Four arms spread from a hub, and each carries a suction cup for glass panes up to 1,000 kg. That is 240 arms a year.

Measure from the hub's centre. The arm is gripped between two hub plates 50 apart, which end at 190, by M12 bolts at 90 and 160. Screw heads fill the middle out to 64.

The cup hangs on a slider, a square sleeve of 52 inside, which runs along the arm. A removable 12 mm pin through slider and arm, 70 inboard of the cup's centre, must set the cup at 580, 488 or 396. The slider reaches 50 beyond the cup's centre, and must not fall off when its pin is out.

The worst load is 7.1 kN at the outermost cup, square to the hub plates, when only two cups hold the pane. The arms get knocked about in the rain.

The slider and the hub both ask for 50 mm square, so I use stock box section in S355. The load decides the wall. The bare section starts at 230 mm, where the flats described below end, and the moment there is 7,100 × (580 − 230) = 2.49 kN·m. With a 4 mm wall and its rounded corners the modulus is about 9,500 mm³, so 262 MPa; a 3 mm wall would see about 319, only 10% below the yield.

The arm runs from 66 to 650 mm. Three 12.25 mm holes at 510, 418 and 326 mm take the pin for the three cup positions. They pass through the top and bottom walls, and even at the innermost one the stress is only about 243 MPa.

Tightening the M12 bolts would crush a hollow section. The bolt holes are therefore 20 mm, to take welded-in tubes as long as the arm is thick.

At the outer bolt the box section alone is too weak. The front hub plate is only 8 mm thick and gives little support beyond that bolt, so the moment there comes to about 7,100 × (580 − 160) = 2.98 kN·m. Even with the tubes' walls counted, the holes leave a modulus of about 7,130 mm³, so 418 MPa, 18% over the yield. A flat of S355, 40 high and 8 thick, is therefore welded to each side from 120 to 230 mm; that raises the modulus to about 10,500 mm³ and brings the stress down to about 283 MPa. The flats leave 5 mm above and below for the welds, which must not stand proud of the faces that the hub plates grip, and they end 61 mm short of the slider at its innermost. The weld runs all round each flat, so that no plating acid gets behind it.

An M6 thread in one side at 640 mm holds a stop screw, just beyond the slider's outermost place. The arm is sawn, drilled in a jig, welded and then zinc-plated. The plating reaches only some 40 mm into the bore from each end, so the inside is sprayed with cavity wax afterwards.

CAD program (CadQuery, mm):

```python
"""Cup arm."""

import cadquery as cq

ARM_SIZE = 50
ARM_SPAN = (66, 650)
ARM_BOLTS = (90, 160)
ARM_STOP = 640
ARM_STEP = 92
ARM_PIN_X = -70
ARM_PIN_HOLE = 12.25
CUP_R = 580
ARM_SLEEVE = (20, 3)
ARM_FLAT = (40, 8)  # height and thickness
ARM_FLAT_SPAN = (120, 230)


def post(d, z0, z1, *points):
    return cq.Workplane("XY", origin=(0, 0, z0)).pushPoints(points).circle(d / 2).extrude(z1 - z0)


def make_box_tube(width, height, wall, start, end):
    """Along x."""
    plane = cq.Workplane("YZ", origin=(start, 0, 0))
    outer = plane.rect(width, height).extrude(end - start).edges("|X").fillet(2 * wall)
    inner = plane.rect(width - 2 * wall, height - 2 * wall).extrude(end - start).edges("|X").fillet(wall)
    return outer.cut(inner)


# A flat on each side stiffens the arm at the outer bolt. It is drawn 1 into the wall, as the weld fills the gap at the rounded corners
height, thickness = ARM_FLAT
flats = (
    cq.Workplane("XY")
    .pushPoints([(sum(ARM_FLAT_SPAN) / 2, side * (ARM_SIZE + thickness - 1) / 2) for side in (-1, 1)])
    .box(ARM_FLAT_SPAN[1] - ARM_FLAT_SPAN[0], thickness + 1, height)
)

result = (
    make_box_tube(ARM_SIZE, ARM_SIZE, 4, *ARM_SPAN)
    .union(flats)
    .cut(post(ARM_SLEEVE[0], -30, 30, *((r, 0) for r in ARM_BOLTS)))
    .cut(post(ARM_PIN_HOLE, -30, 30, *((CUP_R + ARM_PIN_X - ARM_STEP * k, 0) for k in range(3))))
    .cut(cq.Workplane("XZ", origin=(ARM_STOP, 0, 0)).circle(6 / 2).extrude(-30))
)
```
